The metal face of a 26-way mini D ribbon plug guides it into a drive's socket, shields it and is earthed through a spring that presses on its upper side with about 3.5 N, and through a drain wire soldered to its lower side. The standard asks for a D-shaped nose 20.41 x 6.5 mm inside, with sides at 15 degrees, standing 4.5 mm ahead of the flange's front face; measured back from that face, the insulator behind it is 24.8 mm wide and 8.3 mm high, and has two lugs above and two below, at ±6 mm, each 2.4 mm wide, 0.4 mm proud and 2.7 to 3.9 mm back. The hood's rests are 9.2 mm apart, a soldering iron needs the sides open beyond 5.3 mm, and 4,000 are needed a year.

Between an 8.3 mm insulator and rests 9.2 mm apart there is 0.45 mm a side, so the shell is 0.4 mm sheet. Soft DC01 steel stretches into the nose without splitting and folds sharply. Nickel plating serves both the spring contact and the socket.

The nose is drawn first, then trimmed open at 4.5 mm. Two flaps fold back from the 24.8 mm wide face, above and below the insulator, and end at 5.3 mm, where the soldering iron needs room. The ends stay open, which avoids a deep box with four drawn corners.

Each flap has two windows, 2.7 x 1.5 mm, giving the lugs 0.15 mm all round and leaving 1.25 mm of steel behind them. The flaps are made splayed and closed over the lugs, so the shell is held without rivets or glue. The inside bend radius is 0.24 mm, tight enough to keep the flaps close to the insulator.

The part in FreeCAD (millimetres):

```python
"""Plug shell. Its flaps are made splayed, and closed over the insulator's lugs."""

import FreeCAD as App
import Part
from FreeCAD import Vector
from math import radians, tan

PLAY = 0.15
RIBBON_NOSE = (20.41, 6.5, 1.5, 15)
RIBBON_NOSE_L = 4.5
RIBBON_BODY = (24.8, 9.1)
RIBBON_T, RIBBON_R, FLAP_END, LUG_X, LUG_Z, LUG = 0.4, 0.24, -9.8, 6, -8.4, (2.4, 0.4, 1.2)


def d_outline(width, height, radius, slope, grow=0.0):
    """The D shape of a connector's face, wide side up."""
    x, y = width / 2 - radius, height / 2 - radius
    lean = 2 * y * tan(radians(slope))
    corners = [Vector(x, y, 0), Vector(-x, y, 0), Vector(lean - x, -y, 0), Vector(x - lean, -y, 0)]
    return Part.Face(Part.makePolygon(corners + corners[:1])).makeOffset2D(radius + grow)


def drawn_form(outline, block, depth, t, r, grow, splay):
    """One side of a drawn shell: grow is 0 for its inside and t for its outside. The flange's outside is at z = 0; flaps splay from it."""
    top = grow - t
    x = block[0] / 2
    y = block[1] / 2 - t + grow * tan(radians(45 - splay / 2))
    y_end = y + 8 * tan(radians(splay))
    corners = [Vector(-x, y, top), Vector(-x, -y, top), Vector(-x, -y_end, top - 8), Vector(-x, y_end, top - 8)]
    form = Part.Face(Part.makePolygon(corners + corners[:1])).extrude(Vector(block[0], 0, 0))
    bends = [e for e in form.Edges
             if abs(e.CenterOfMass.z - top) < 1e-6 and abs(e.CenterOfMass.x) < 1e-6]
    form = form.makeFillet(r + grow, bends)

    nose = d_outline(*outline, grow).extrude(Vector(0, 0, depth)).translated(Vector(0, 0, top))
    form = form.fuse(nose).removeSplitter()
    # the nose's root, inside the flange's own edges
    root = [e for e in form.Edges
            if abs(e.CenterOfMass.z - top) < 1e-6
            and abs(e.CenterOfMass.x) < outline[0] / 2 + grow + 1e-3
            and abs(e.CenterOfMass.y) < outline[1] / 2 + grow + 1e-3]
    return form.makeFillet(r + t - grow, root)


def plug_shell_form(grow, splay):
    return drawn_form(RIBBON_NOSE, (50, RIBBON_BODY[1]), RIBBON_NOSE_L + 1, RIBBON_T, RIBBON_R, grow, splay)


splay = 0

shell = plug_shell_form(RIBBON_T, splay).cut(plug_shell_form(0, splay))
shell = shell.common(Part.makeBox(RIBBON_BODY[0], 2 * RIBBON_BODY[1], -FLAP_END,
                                  Vector(-RIBBON_BODY[0] / 2, -RIBBON_BODY[1], RIBBON_NOSE_L + FLAP_END)))

# windows for the lugs
for x in (-LUG_X, LUG_X):
    shell = shell.cut(Part.makeBox(LUG[0] + 2 * PLAY, 2 * RIBBON_BODY[1], LUG[2] + 2 * PLAY,
                                   Vector(x - LUG[0] / 2 - PLAY, -RIBBON_BODY[1], RIBBON_NOSE_L + LUG_Z - PLAY)))

result = shell.removeSplitter()
Part.show(result)
```
